An elbow on top of a servo motor turns its power leads from upright to level, so that the plug points towards the shaft end, and keeps splashed coolant out; 3,000 a year. It stands on a flat block, 70 x 67 mm, with M5 threads at 60 x 58 mm, a 36 mm square window in the middle and a ring gasket 3 mm wide, 64 x 58 mm outside, in its top. The receptacle has a 50.8 mm square flange with four M3 screws on a 39.7 mm square and a body 37 mm across that reaches 7 mm back, its contacts 10 mm; four leads of 4.6 mm and five thin ones must bend behind it, and there is 69 mm of height above the block.

A hollow corner piece with two openings at right angles is a die casting with one slide. The core for the inside draws downwards, and the slide forms the port.

- **Body:** 47.5 mm wide, 50 mm high, with walls of 3.2 mm. The inside runs 43.8 mm back from the front wall, which leaves the leads about 40 mm behind the contacts to turn in.
- **Front wall:** 7 mm thick, so that the M3 holes, threaded 5 mm deep, stay blind and can't leak. The port is about 38.5 mm across for the 37 mm body, and its axis is 27 mm up.
- **Foot:** 6 mm thick, with four 5.5 mm holes. The inside ends 28 mm in front of the centre, so the gasket's ring, which starts at 29 mm, bears on metal all round.
- **Sealing faces:** foot and front are cast 0.6 mm proud and milled flat, which takes the parting line off the port's rim.

The model, in FreeCAD:

```python
"""Elbow."""

import FreeCAD as App
import Part
from FreeCAD import Vector
from math import cos, radians, sin, tan

DRAFT = 1.5
DIE_STOCK = 0.6
PITCH = {2.5: 0.45, 3: 0.5, 4: 0.7, 5: 0.8, 6: 1, 8: 1.25, 16: 1.5}
CORE_DRILL = {2.5: 2.05, 3: 2.5, 4: 3.3, 5: 4.2, 6: 5, 8: 6.8, 16: 14.5}
CLEARANCE = {2.5: 2.9, 3: 3.4, 4: 4.5, 5: 5.5, 6: 6.6}
DRILL_POINT = 140
RUN_OUT = 2  # pitches of drilled hole under a thread
POWER_HOLES = 39.7
POWER_TAP = 5
POWER_PORT_D = 38
FOOT = (70, 67)
FOOT_T = 6
FOOT_CORNER = 3
FOOT_HOLES = (60, 58)
ELBOW_L, ELBOW_W, ELBOW_H, ELBOW_WALL, ELBOW_CORNER = 54, 47.5, 50, 3.2, 4
ELBOW_FACE_T, ELBOW_ROOM_CORNER, POWER_AXIS = 7, 7, 27


def corners(a, b):
    return [(a / 2, b / 2), (-a / 2, b / 2), (-a / 2, -b / 2), (a / 2, -b / 2)]


def outline(x_min, x_max, width, back, front, z):
    """A rectangle with its own corner radius at the back and at the front."""
    y = width / 2
    arcs = []
    for cx, cy, radius, start in (
        (x_max - front, y - front, front, 0),
        (x_min + back, y - back, back, 90),
        (x_min + back, back - y, back, 180),
        (x_max - front, front - y, front, 270),
    ):
        angles = [radians(start + turn) for turn in (0, 45, 90)]
        arcs.append(Part.Arc(*[Vector(cx + radius * cos(a), cy + radius * sin(a), z) for a in angles]))
    edges = []
    for arc, following in zip(arcs, arcs[1:] + arcs[:1]):
        edges.append(arc.toShape())
        edges.append(Part.makeLine(arc.EndPoint, following.StartPoint))
    return Part.Wire(edges)


def tapered(x_min, x_max, width, back, front, z, height, taper):
    """A rounded block that narrows upwards by the taper on every side."""
    inset = height * tan(radians(taper))
    bottom = outline(x_min, x_max, width, back, front, z)
    top = outline(x_min + inset, x_max - inset, width - 2 * inset, back - inset, front - inset, z + height)
    return Part.makeLoft([bottom, top], True, True)


def round_top(shape, z, radius):
    return shape.makeFillet(radius, [e for e in shape.Edges if e.CenterOfMass.z > z - 0.01])


def drilled(d, depth):
    """A blind hole down from z = 0, with the drill's point."""
    down = Vector(0, 0, -1)
    hole = Part.makeCylinder(d / 2, depth, Vector(0, 0, 0), down)
    point = Part.makeCone(d / 2, 0, d / 2 / tan(radians(DRILL_POINT / 2)), Vector(0, 0, -depth), down)
    return hole.fuse(point)


def tapped_hole(size, depth):
    thread = Part.makeCylinder(size / 2, depth + 2, Vector(0, 0, -depth))
    return thread.fuse(drilled(CORE_DRILL[size], depth + RUN_OUT * PITCH[size])).removeSplitter()


FOOT_SCREWS = corners(*FOOT_HOLES)
POWER_SCREWS = corners(POWER_HOLES, POWER_HOLES)
ELBOW_FACE = App.Placement(
    Vector(FOOT[0] / 2, 0, POWER_AXIS),
    App.Rotation(Vector(0, 1, 0), Vector(0, 0, 1), Vector(1, 0, 0), "ZXY"),
)


def elbow_room():
    front = FOOT[0] / 2 - ELBOW_FACE_T
    length = ELBOW_L - ELBOW_FACE_T - ELBOW_WALL
    top = ELBOW_H - ELBOW_WALL
    room = tapered(front - length, front, ELBOW_W - 2 * ELBOW_WALL, 3, ELBOW_ROOM_CORNER,
                   -DIE_STOCK, top + DIE_STOCK, 1.3)
    return round_top(room, top, 1)


def elbow_port():
    radius = POWER_PORT_D / 2 + 0.3
    depth = ELBOW_FACE_T + ELBOW_ROOM_CORNER
    port = Part.makeCone(radius, radius - depth * tan(radians(2)), depth,
                         Vector(0, 0, DIE_STOCK), Vector(0, 0, -1))
    return port.transformed(ELBOW_FACE.toMatrix())


def elbow_block():
    back = FOOT[0] / 2 - ELBOW_L
    casting = tapered(back, back + ELBOW_L + 10, ELBOW_W, ELBOW_CORNER, ELBOW_CORNER,
                      FOOT_T, ELBOW_H - FOOT_T, 1)
    casting = round_top(casting, ELBOW_H, 2)
    foot = tapered(-FOOT[0] / 2, FOOT[0] / 2 + 2 * DIE_STOCK, FOOT[1], FOOT_CORNER, FOOT_CORNER,
                   -DIE_STOCK, FOOT_T + DIE_STOCK, DRAFT)
    return casting.fuse(foot).removeSplitter()


def elbow_casting():
    return elbow_block().cut(elbow_room()).cut(elbow_port())


# the foot and the port face are machined flat
machined = Part.makeBox(FOOT[0], FOOT[1], ELBOW_H + 1, Vector(-FOOT[0] / 2, -FOOT[1] / 2, 0))
elbow = elbow_casting().common(machined)

for x, y in FOOT_SCREWS:
    elbow = elbow.cut(Part.makeCylinder(CLEARANCE[5] / 2, FOOT_T + 2, Vector(x, y, -1)))

for x, y in POWER_SCREWS:
    hole = tapped_hole(3, POWER_TAP).translated(Vector(x, y, 0))
    elbow = elbow.cut(hole.transformed(ELBOW_FACE.toMatrix()))

result = elbow.removeSplitter()
Part.show(result)
```
